The wall of a lift-out fire bowl ends short of the rim that the bowl hangs by. One piece must bridge the gap. Datum: the wall's upper edge.

- Wall: 425 mm outside diameter, 1 mm thick.
- Rim: a flat ring whose underside lies 39 mm above the datum, to be welded on.
- Hoods on the wall's outside end 12.5 mm below the datum and stand 1.15 mm proud there.
- When the bowl is lifted, the lower edge of a 456 mm collar may scrape down this piece and onto the hoods. It must find no step to hook on.
- About 200 N hangs from it, close to the fire.
- 20,000 a year; the maker cannot press pieces over 1 m long.

A plain hoop round the wall's top is enough. It is rolled from slit strip of stainless 304, 51 x 1 mm, so the 1 m press limit does not matter, and it has a single radius and one butt seam.

The height is 39 mm up to the rim plus a 12 mm lap on the wall for spot welds. That lap ends 0.5 mm above the hoods. The hoop is drawn round the wall until 0.15 mm of play is left all round, and its seam is welded at that size. Drawn tight, it would leave the hoods standing 0.15 mm proud of it, a step for the collar. With that play, its outer face stands 1.15 mm proud of the wall, level with the hoods, and the collar slides across without a step.

Spread evenly, 200 N on about 1,340 mm² of section is only 0.15 MPa. The welds load it locally, so the joint should be proved by a load test.

The part in FreeCAD (millimetres):

```python
"""Bowl band. Its lower edge lies on z = 0; the wall's upper edge, the brief's datum, is at z = 12."""

import FreeCAD as App
import Part
from FreeCAD import Vector

SHEET = 1
RIM_D = 488
BOWL_R = 212.5
SEAM = 0.2
GAP = 0.15  # left in the lap all round when the band is drawn round the wall and its seam is welded
BAND_R = BOWL_R + GAP + SHEET
BAND_H = 51
radius = BAND_R
height = BAND_H

seam = Part.makeBox(RIM_D, SEAM, height, Vector(0, -SEAM / 2, 0))

outer = Part.makeCylinder(radius, height)
inner = Part.makeCylinder(radius - SHEET, height)

result = outer.cut(inner).cut(seam)
Part.show(result)
```
